- Keeps a solenoid's plastic bobbin pressed up against the roof of its steel housing, so that it cannot rattle and the heights of the parts need not match exactly.
- Datum: the flat top of a steel flange, 26.9 mm across with a 12.2 mm bore.
- A tube 12 mm in diameter rises through the bore.
- The bobbin's lower cheek is 1.0 mm above the datum at its 12.2 mm bore. Moulding draft raises it to 1.15 mm at its 26.4 mm rim.
- The coil gives off about 1.5 W in surroundings of up to 50 °C. No process gas reaches this space.
- Needed: 1,000 a year.

The gap is 1.0 mm and varies with the parts round it, so the piece has to be soft and a little too thick. I use a flat silicone ring 1.2 mm thick. It is squeezed 0.2 mm at the bore, and silicone keeps its spring beside a warm coil.

The 12.2 mm bore matches the flange and passes the 12 mm tube. The outside is 20 mm, well short of the bobbin's rim, because the cheek slopes away. At 20 mm the slope has taken 0.08 mm, so 0.12 mm of squeeze remains; at the rim only 0.05 mm would be left.

A plain ring can be cut from stock sheet, with no mould to pay for.

CAD program (FreeCAD, mm):

```python
"""Coil spacer."""

import FreeCAD as App
import Part
from FreeCAD import Vector

FLANGE_BORE = 12.2
SPACER_D = 20
SPACER_T = 1.2

outer = Part.makeCylinder(SPACER_D / 2, SPACER_T)
inner = Part.makeCylinder(FLANGE_BORE / 2, SPACER_T)

result = outer.cut(inner)
Part.show(result)
```
